Job: hold the cemented doublet at the rear of a microscope objective, and stop stray light in the empty space ahead of it.

Interfaces, in mm from the mounting shoulder, positive towards the specimen:
- Barrel bore 16.000; the doublet's axis must lie within about 0.01 of its centre.
- The clamping ring presses at 1.0, on a face reaching out to 15.1.
- The next cell bears at 7.8. From that face forwards it has a room 13 across, open to 13.3.
- Doublet: 10.98 across, 4.2 thick on the axis, front face slightly convex and resting at 5.6 on a 10 circle. It goes in from the rear and is glued.
- Light: 9.1 across in front of the doublet, narrowing forwards.

The clamp force must not reach the glass. Room temperature is 5 to 40 °C, and 50,000 are needed a year.

The body spans 1.0 to 7.8 mm, so clamp force goes from face to face around the doublet. The 11 mm seat has a 1.5 mm land that ends at a lip with a 10 mm opening. Behind it, a cone and a 12.6 mm well let the glass in and hold the glue.

Ahead of the doublet the opening continues for 5.7 mm as a light trap. A smooth tube would reflect light at a grazing angle even when black, so three grooves, each 1 mm wide and 0.4 mm deep, break up the wall.

Part of this tube is a nose, 12.6 mm across and 3.5 mm long, which fits the next cell's room with 0.2 mm a side. The thinnest wall, at the two grooves in the nose, is 0.9 mm.

The nose is also the grip for the final cut. The cell is turned from C360 brass and blackened, the doublet is glued in, and the outside and faces are finish-turned true to it, to 15.992 mm.

The part in build123d (millimetres):

```python
"""Rear cell.

Z is the optical axis, towards the specimen. Its zero is the cell's rear face, 1.0 mm in front of the mounting shoulder.
"""

from build123d import *

EDGE = 0.2  # broken edges
BORE_D = 16
CELL_D, CELL_L = BORE_D - 0.008, 6.8  # turned to 0.005 to 0.01 under the gauged bore, and long enough not to wedge in it
CELL_CHAMFER = 0.3  # leads the cell into the bore
REAR_CELL = dict(nose=3.5, nose_d=12.6, well_d=12.6, seat_d=11, land=1.5, aperture=10, lip=5.7)
GLARE_Z, GLARE_COUNT, GLARE_PITCH, GLARE_W, GLARE_D = 5.4, 3, 1.6, 1, 10.8  # grooves ahead of the doublet
GLARE_GROOVES = [GLARE_Z + i * GLARE_PITCH for i in range(GLARE_COUNT)]


def half_section(profile):
    """The face between a profile and the axis."""
    with BuildSketch(Plane.XZ) as section:
        Polygon((0, profile[0][1]), *[(d / 2, z) for d, z in profile], (0, profile[-1][1]), align=None)
    return section.sketch


def groove_section(d0, d1, z, width):
    """The section of a groove between two diameters, from z on."""
    with BuildSketch(Plane.XZ) as section:
        with Locations((d0 / 2, z)):
            Rectangle((d1 - d0) / 2, width, align=Align.MIN)
    return section.sketch


def cell_outside(nose, nose_d, stock=0, **_):
    """A body that slides in the barrel's bore, and a nose that reaches into the next piece; stock is for the centring cut."""
    d, edge = CELL_D + 2 * stock, CELL_CHAMFER + stock
    face_d = CELL_D - 2 * edge
    return [(face_d, -stock), (d, edge), (d, CELL_L - edge), (face_d, CELL_L + stock),
            (nose_d, CELL_L + stock), (nose_d, CELL_L + nose - EDGE), (nose_d - 2 * EDGE, CELL_L + nose)]


def seat_z(nose, lip, **_):
    return CELL_L + nose - lip


def cell_inside(nose, well_d, seat_d, land, aperture, lip, room=None, **_):
    """The lens goes in from the rear, up to the lip. A cone leads it on to a short land, and is the glue well round its rim.
    A room (diameter, depth) would take the nose of a cell behind; this cell has none."""
    seat, mouth_d = seat_z(nose, lip), room[0] if room else well_d
    step = [room, (well_d, room[1])] if room else []
    return [(mouth_d + 2 * EDGE, 0), (mouth_d, EDGE), *step, (well_d, seat - land - (well_d - seat_d) / 2),
            (seat_d, seat - land), (seat_d, seat), (aperture, seat), (aperture, CELL_L + nose)]


sizes = REAR_CELL
glare_grooves = GLARE_GROOVES

with BuildPart() as cell:
    revolve(half_section(cell_outside(**sizes)), Axis.Z)
    revolve(half_section(cell_inside(**sizes)), Axis.Z, mode=Mode.SUBTRACT)
    for z in glare_grooves:
        revolve(groove_section(sizes["aperture"], GLARE_D, z, GLARE_W), Axis.Z, mode=Mode.SUBTRACT)

result = cell.part
```
